This tank holds 10 litres of spray liquid under a drone, between its legs. The datum is the middle of its top, nose toward -y. Four bracket feet, leaning 19 degrees like the legs, face inward at (±134, ±70, -74.5), each with M4 screws 17 mm either side.

A battery plate with a 4.2 kg pack lies on top: M4 at (±68, -66), 6 mm up, and at x ±66, y 40 and 140, 8 mm down. A pump hangs below, on M4 at x ±26, y 71 and 129, and draws through a hose along y at z -184. A drain faces it. Each side carries a hose union on M4 at y 31, z -42.

M4 bosses with 2 mm flanges and 12 mm bodies are available. The body above covers everything back from y -131 in the middle and from y -163 at x ±62, and filling must happen ahead of that. A landing loads the feet with 350 N in all. Expect farm chemicals and sun. 1,000 a year.

HDPE stands farm chemicals, and rotational moulding makes a closed hollow shape from a cheap mould, which suits 1,000 a year. Plain HDPE turns brittle in the sun, so the powder must be a UV-stabilised grade. The wall is 3 mm, with 7 mm outside rounds so that the powder covers the corners.

The sides lean 19 degrees and run parallel to the bracket feet, with 2 mm left for the boss flanges. The roof steps down 14 mm at the rear for the battery plate. I estimate 10.3 litres inside, less about a quarter of a litre of air trapped under the roof behind the neck, so the 10 litres need a filling test.

A sump 44 mm square hangs 31 mm below the floor, so the last liquid collects at the outlet. Outlet and drain face each other across it in 17 mm holes. The neck stands 186 mm forward and tilts 15 degrees, with a 53 mm opening and a coarse 70 x 5 thread that the mould forms directly.

Twenty 12 mm holes are cut in a jig for welded bosses. The wall round the side bosses is the weak spot in a hard landing.

The part in build123d (millimetres):

```python
"""Tank."""

import math
from functools import cache
from build123d import *

PLATE_T = 2
ROOT_H = 32
LEG_X, LEG_Y, LEG_SPLAY = 94, 70, 19
BRACKET_DOWN = 160
BRACKET_FOOT = 13
BRACKET_SCREW_Y = 17
TANK_Z = -99
TANK_FRONT, TANK_BELT, TANK_BILGE, TANK_KEEL_HALF, TANK_CORNER = -126, -96, -121, 40, 30
TANK_BACK, TANK_FLOOR, TANK_WALL, TANK_ROUND = 156, -171, 3, 7
SADDLE_HALF, SADDLE_H = 84, 4
CHIN_Z, CHIN_SLOPE = -115, 41
NECK_Y, NECK_Z, NECK_TILT, FILLER_D = -186, 12, 15, 70
FILLER_H, FILLER_CORE_D, FILLER_BORE, FILLER_ROUND = 14, 66, 53, 2.5
FILLER_PITCH = 5
FILLER_TURNS = 1.5
FILLER_START = -10.5
RIDGE_ROOT = 3
RIDGE_CREST = 1.4
SUMP_W, SUMP_Z = 44, -202
SUMP_HALF = 22
OUTLET_Z = -184
PORT_HOLE = 17
INSERT_D = 12
INSERT_FLANGE = 2
DECK_SCREWS = [(x, -66) for x in (-68, 68)]
WELL_Y = 16
WELL_DROP = 14
WELL_SCREWS = [(x, y) for x in (-66, 66) for y in (40, 140)]
PUMP_Y = 100
PUMP_SCREWS = [(x, y) for x in (-26, 26) for y in (-29, 29)]
SPLITTER_Y = 31
SPLITTER_DOWN = 126
Z = Vector(0, 0, 1)
UP = (Align.CENTER, Align.CENTER, Align.MIN)
DOWN = (Align.CENTER, Align.CENTER, Align.MAX)
COARSE = {3: 0.5, 4: 0.7, 5: 0.8}


def sin(degrees):
    return math.sin(math.radians(degrees))


def cos(degrees):
    return math.cos(math.radians(degrees))


def tan(degrees):
    return math.tan(math.radians(degrees))


FLOOR_Z = -ROOT_H / 2
BELLY_Z = FLOOR_Z - PLATE_T
TANK_HALF = LEG_X + (BELLY_Z - TANK_Z) * tan(LEG_SPLAY) - (BRACKET_FOOT + INSERT_FLANGE) / cos(LEG_SPLAY)
LEG_PLACES = [Rot(0, 0, turn) * Pos(LEG_X, y, BELLY_Z) * Rot(0, -LEG_SPLAY, 0) for turn in (0, 180) for y in (-LEG_Y, LEG_Y)]
FILLER = Pos(0, NECK_Y, NECK_Z) * Rot(NECK_TILT, 0, 0)
SIDE_INSERTS = [Pos(0, 0, -TANK_Z) * leg * Pos(-BRACKET_FOOT - INSERT_FLANGE, s * BRACKET_SCREW_Y, -BRACKET_DOWN) * Rot(0, 90, 0)
                for leg in LEG_PLACES for s in (-1, 1)]
TOP_INSERTS = [*[Pos(x, y, SADDLE_H) for x, y in DECK_SCREWS], *[Pos(x, y, SADDLE_H - WELL_DROP) for x, y in WELL_SCREWS]]
SPLITTER_INSERTS = [Pos(0, SPLITTER_Y - LEG_Y, -TANK_Z) * leg * Pos(-BRACKET_FOOT - INSERT_FLANGE, 0, -SPLITTER_DOWN) * Rot(0, 90, 0)
                    for leg in LEG_PLACES[1:3]]
PUMP_INSERTS = [Pos(x, PUMP_Y + y, TANK_FLOOR) * Rot(180, 0, 0) for x, y in PUMP_SCREWS]
INSERTS = SIDE_INSERTS + PUMP_INSERTS + TOP_INSERTS + SPLITTER_INSERTS
OUTLET, DRAIN = (Pos(0, s * SUMP_HALF, OUTLET_Z) * Rot(-90 * s, 0, 0) for s in (1, -1))


def point(place, x=0, y=0, z=0):
    return (place * Pos(x, y, z)).position


def way(place, direction):
    return point(place, *direction) - place.position


def outline(points, plane=Plane.XY, radius=0, grow=0):
    """A closed sketch through points, moved outward by grow, its corners rounded."""
    with BuildSketch(plane) as sketch:
        Polygon(*points, align=None)
        if grow:
            offset(amount=grow, kind=Kind.INTERSECTION)
        if radius:
            fillet(sketch.vertices(), radius)
    return sketch.sketch


def both_sides(points):
    return [*points, *[(-x, y) for x, y in reversed(points)]]


def hole(at, along, d, depth, tap=False, sink=0):
    return {"at": Vector(at), "along": Vector(along), "d": d, "depth": depth, "tap": tap, "sink": sink}


def drill(*holes):
    """Cuts holes in the piece being built. The core hole of a thread runs two pitches deeper."""
    for h in holes:
        with Locations(Plane(h["at"], z_dir=h["along"])):
            Cylinder(h["d"] / 2, h["depth"], align=UP, mode=Mode.SUBTRACT)
            if h["tap"]:
                Cylinder((h["d"] - COARSE[h["d"]]) / 2, h["depth"] + 2 * COARSE[h["d"]], align=UP, mode=Mode.SUBTRACT)
            if h["sink"]:
                Cone(h["sink"] / 2, h["d"] / 2 - 0.5, (h["sink"] - h["d"]) / 2 + 0.5, align=UP, mode=Mode.SUBTRACT)


TANK_HOLES = [hole(place.position, -way(place, Z), d, TANK_WALL + 2)
              for places, d in ((INSERTS, INSERT_D), ([OUTLET, DRAIN], PORT_HOLE), ([FILLER], FILLER_BORE)) for place in places]


def filler_helix(section, radius, start, turns):
    """A section swept along the filler's thread, in half turns."""
    half = Solid.sweep(section.face(), Edge.make_helix(FILLER_PITCH, FILLER_PITCH / 2, radius), is_frenet=True)
    return [Pos(0, 0, start + k * FILLER_PITCH / 2) * Rot(0, 0, 180 * k) * half for k in range(round(2 * turns))]


def filler_ridge(root, crest, start, turns):
    """A moulded thread with a round crest; root and crest are radii."""
    flank = [(crest + t * (root - crest), (RIDGE_CREST + t * (RIDGE_ROOT - RIDGE_CREST)) / 2) for t in (0.2, 1.5)]
    corners = [*flank, *[(r, -z) for r, z in reversed(flank)]]
    with BuildSketch(Plane.XZ) as section:
        with BuildLine():
            Polyline(*corners)
            ThreePointArc(corners[-1], (crest, 0), corners[0])
        make_face()
    return filler_helix(section.sketch, root, start, turns)


@cache
def tank_blocks():
    """The tank's plain shapes, each one corner radius under size: hull with its nose, saddle, keel and sump."""
    r = TANK_ROUND
    belt = TANK_HALF - TANK_BELT * tan(LEG_SPLAY) - r / cos(LEG_SPLAY)
    front, back, step = TANK_FRONT + r, TANK_BACK - r, WELL_Y - INSERT_FLANGE - r
    chin = Plane((0, TANK_FRONT, CHIN_Z), z_dir=(0, sin(CHIN_SLOPE), cos(CHIN_SLOPE))).offset(r)
    with BuildPart() as hull:
        section = [(TANK_KEEL_HALF - 2, TANK_FLOOR + r), (belt, TANK_BILGE + 4), (belt, TANK_BELT), (belt + (TANK_BELT + r) * tan(LEG_SPLAY), -r)]
        extrude(outline(both_sides(section), Plane.XZ), 300, both=True)
        shoulder = belt + 2 - TANK_CORNER
        plan = [(22, NECK_Y + 8), (72, front), (shoulder, front), (belt + 2, front + TANK_CORNER), (belt + 2, back - TANK_CORNER), (shoulder, back)]
        extrude(outline(both_sides(plan)), -200, mode=Mode.INTERSECT)
        split(bisect_by=Plane((0, front - 4, -r), z_dir=(0, -sin(NECK_TILT), cos(NECK_TILT))), keep=Keep.BOTTOM)
        with Locations(FILLER * Pos(0, 0, -FILLER_H - r)):
            Cylinder(FILLER_D / 2 - r, 130, align=DOWN, rotation=(0, 0, 90))
        split(bisect_by=chin, keep=Keep.TOP)
        with Locations((0, step, SADDLE_H - WELL_DROP - r)):  # the roof drops under the battery
            Box(400, 400, 50, align=(Align.CENTER, Align.MIN, Align.MIN), mode=Mode.SUBTRACT)
    with BuildPart() as saddle:
        extrude(outline(both_sides([(SADDLE_HALF - r, front + 8), (SADDLE_HALF - r, step - 8)]), Plane.XY.offset(SADDLE_H - r)), -20)
    with BuildPart() as keel:
        side = [(front + 6, CHIN_Z + 10), (front + 6, CHIN_Z - 29), (front + 60, TANK_FLOOR + r + 6), (front + 60, CHIN_Z + 10)]
        extrude(outline(side, Plane.YZ), FILLER_D / 2 - r, both=True)
    with BuildPart() as sump:
        with Locations((0, 0, SUMP_Z + r)):
            Box(SUMP_W - 2 * r, 2 * (SUMP_HALF - r), 40, align=UP)
    return hull.part, saddle.part, keel.part, sump.part


@cache
def tank_hull():
    with BuildPart() as hull:
        for block in tank_blocks():
            offset(block, TANK_ROUND, mode=Mode.ADD)
    return hull.part


@cache
def tank_form():
    """The tank as its mould shapes it, with the threaded neck."""
    with BuildPart() as neck:
        Cylinder(FILLER_CORE_D / 2, FILLER_H + TANK_ROUND, align=DOWN, rotation=(0, 0, 90))
        fillet(neck.edges().sort_by(Axis.Z)[-1], FILLER_ROUND)
        add(filler_ridge(FILLER_CORE_D / 2, FILLER_D / 2, FILLER_START, FILLER_TURNS))
    with BuildPart() as form:
        add(tank_hull())
        add(FILLER * neck.part)
    return form.part


@cache
def tank_room():
    """The room for the liquid."""
    with BuildPart() as room:
        offset(tank_hull().solid(), -TANK_WALL, mode=Mode.ADD)
        with Locations(FILLER * Pos(0, 0, -TANK_WALL)):
            Cylinder(FILLER_CORE_D / 2 - TANK_WALL, FILLER_H + TANK_ROUND, align=DOWN)
    return room.part


with BuildPart() as tank:
    add(tank_form())
    add(tank_room(), mode=Mode.SUBTRACT)
    drill(*TANK_HOLES)

result = tank.part
```
